Job: give the display and buttons at the back of a robot's cabinet a flat place to sit. The cabinet's rear panel is rolled to an outside radius of 463 mm about an upright axis, and has a window 188 wide and 80 high.

Origin at the window's middle, seen from outside, x to the right:
- display: body 84 × 60 at x = −44, bezel 94 × 80, four M3 screws at ±30 and ±35 from its middle;
- emergency stop: 22 mm stem, 38 mm head;
- three push buttons: 22 mm stem, 27 mm head.

Buttons and display go in from outside; their nuts go on from behind. An antenna's edge lies 52 mm below the origin, and the deck 85 mm above.

People hit the stop hard, so reckon with 200 N. Gloved hands must not catch two buttons at once. Indoors, 50 a year, and no tooling.

The part turns a curved panel into a flat face, so its back is a cylinder and its front a plane. At 50 a year without tooling, printed PA12 gives that shape directly, and it is tough enough for the blows on the stop.

The face is 212 × 100 mm with 10 mm corners. It overlaps the window by 12 mm at the sides and 10 mm above and below, which leaves a land of 12 and 8 mm for adhesive. The back is printed to the panel's radius with 0.08 mm for the glue. The face stands 5 mm off the panel in the middle; at the ends the panel has curved away, and the rim is about 17 mm deep.

Behind the face the part is hollowed to a 4 mm wall, so that nuts reach the buttons. The four 22.4 mm holes stand 42 mm apart each way, which leaves 9.5 mm between the stop's head and its neighbours. The display's opening is 0.4 mm larger than its body.

CAD program (build123d, mm):

```python
"""Operator panel. The brief's origin, the window's middle, lies here at (0, -330, 615); X is to the right, Z up, and the outside toward -Y."""

from build123d import *

def corners(x, y):
    return [(-x, -y), (x, -y), (x, y), (-x, y)]


GLUE_GAP = 0.08
BASE_H = 383
DECK_Z = 700
CABINET_Y = 330
CORNER = (186, 291)
ARC_R = (CORNER[0] ** 2 + (CABINET_Y - CORNER[1]) ** 2) / 2 / (CABINET_Y - CORNER[1])
OPERATOR_Z = 615
OPERATOR = (212, 100)
OPERATOR_OUT = 5
DISPLAY = (-44, 84, 60)
STOP_AT, RESET_AT, POWER_AT, RELEASE_AT, DISPLAY_SCREWS = (28, 20), (28, -22), (70, 20), (70, -22), corners(30, 35)
CLEAR = {2.5: 2.9, 3: 3.4, 4: 4.5, 5: 5.5, 6: 6.6, 8: 9, 10: 11}


def chamfered(points):
    """A turned outline (diameter, z) or (diameter, z, chamfer), as (radius, z) with the chamfers cut."""
    plain, out = [Vector(p[0] / 2, p[1]) for p in points], []
    for k, p in enumerate(points):
        ends = (plain[k - 1], plain[(k + 1) % len(plain)])
        out += [plain[k] + (e - plain[k]).normalized() * p[2] for e in ends] if len(p) > 2 else [plain[k]]
    return [(p.X, p.Y) for p in out]


def turned(points):
    """The body of revolution about Z of a turned outline."""
    with BuildPart() as body:
        with BuildSketch(Plane.XZ):
            Polygon(*chamfered(points), align=None)
        revolve(axis=Axis.Z)
    return body.part


def ring(outside, inside, low, high):
    return turned([(inside, low), (outside, low), (outside, high), (inside, high)])


def block(x, y, z):
    """A box between two values on each axis."""
    return Solid.make_box(x[1] - x[0], y[1] - y[0], z[1] - z[0], Plane(origin=(x[0], y[0], z[0])))


ARC_CENTRE = Vector(0, ARC_R - CABINET_Y)


def panel_room(radius):
    return ring(2 * radius, 0, BASE_H - 50, DECK_Z).moved(Pos(ARC_CENTRE))


OPERATOR_FACE, OPERATOR_T = -CABINET_Y - OPERATOR_OUT, 4

with BuildPart() as part:
    with BuildSketch(Plane.XZ.offset(-OPERATOR_FACE)):
        with Locations((0, OPERATOR_Z)):
            RectangleRounded(*OPERATOR, 10)
        with Locations((DISPLAY[0], OPERATOR_Z)):
            Rectangle(DISPLAY[1] + 0.4, DISPLAY[2] + 0.4, mode=Mode.SUBTRACT)
        with Locations(*((x, OPERATOR_Z + z) for x, z in (STOP_AT, RESET_AT, POWER_AT, RELEASE_AT))):
            Circle(22.4 / 2, mode=Mode.SUBTRACT)
        with Locations(*((DISPLAY[0] + x, OPERATOR_Z + z) for x, z in DISPLAY_SCREWS)):
            Circle(CLEAR[3] / 2, mode=Mode.SUBTRACT)
    extrude(amount=-20)
    add(panel_room(ARC_R + GLUE_GAP), mode=Mode.SUBTRACT)
    add(block((12 - OPERATOR[0] / 2, OPERATOR[0] / 2 - 12), (OPERATOR_FACE + OPERATOR_T, 0), (OPERATOR_Z + 8 - OPERATOR[1] / 2, OPERATOR_Z + OPERATOR[1] / 2 - 8)), mode=Mode.SUBTRACT)

result = part.part
```
